One pin has two jobs in a gripper's finger: it places the customer's jaw above and takes the drive below. Datum: the jaw seat, z 0, up toward the jaw.

The finger has a Ø3.5 through hole from z 0 down to its underside at z -8.3. The pin goes in from below and stays for good. Above the seat, the jaw has a Ø3.5 bore and needs 2 mm of engagement.

Below the finger, the pin travels along a slot 4.7 mm wide, which ends at z -11.4. Under that a roller of bore 3 and width 2.3 turns on the pin. It must not climb out of its cam, which lies between z -13.7 and -11.7. The pocket's floor is at z -13.9.

The cam pushes with up to 61 N, both ways, 180 times a minute. Greased below, open to the room above. We make 4,000 a year.

The weakest place is where the pin enters the finger. The cam pushes 4.4 mm below it, so 61 × 4.4 = 268 N·mm bends a Ø3.515 section: 63 MPa. Hardened C45 carries that easily, and its hard foot resists wear from the roller. The pin is turned from bar, hardened, plunge ground in one form so that its diameters share an axis, and nickel plated against rust.

It has four diameters. The head is Ø3.47, so it passes through the finger and fits the jaw with 0.03 of play. The seat is 0.015 tight over 7.7 mm of length. A Ø4.2 collar stops against the finger's underside, which fixes the height without a gauge, and its lower face at z -11.4 keeps the roller down. The foot is Ø2.97, for free running, and ends 0.2 mm above the pocket's floor. A short taper leads the seat into its hole.

CAD program (CadQuery, mm):

```python
"""Finger pin."""

import cadquery as cq

LEAD = 0.3  # lead-in chamfer
PILOT_PLAY = 0.03  # comes off each spigot
RUNNING_PLAY = 0.03  # comes off each finger pin's foot, on which a cam roller runs
HOLDER_BASE = 2.9
FINGER_UNDER = 0.2
PAD_Z = 8.5
PIN_HEAD_D, PIN_HEAD_H = 3.5, 2
PIN_L, PIN_PRESS = 13.7, 0.015  # under the head
PIN_COLLAR_D = 4.2  # seats under the finger, and keeps the roller in the cam
CAM_ROLLER_BORE = 3


def pin_outline():
    """From the foot to the head, which stands on z = 0."""
    foot, seat, head = (CAM_ROLLER_BORE - RUNNING_PLAY) / 2, (PIN_HEAD_D + PIN_PRESS) / 2, (PIN_HEAD_D - PILOT_PLAY) / 2
    collar, low, high = PIN_COLLAR_D / 2, -HOLDER_BASE - PAD_Z, FINGER_UNDER - PAD_Z
    return [(foot - LEAD, -PIN_L), (foot, LEAD - PIN_L), (foot, low), (collar, low), (collar, high), (seat, high), (seat, -2 * LEAD),
            (head, 0), (head, PIN_HEAD_H - LEAD), (head - LEAD, PIN_HEAD_H)]


result = (
    cq.Workplane("XZ")
    .polyline([(0, -PIN_L), *pin_outline(), (0, PIN_HEAD_H)])
    .close()
    .revolve(360, (0, 0), (0, 1))
)
```
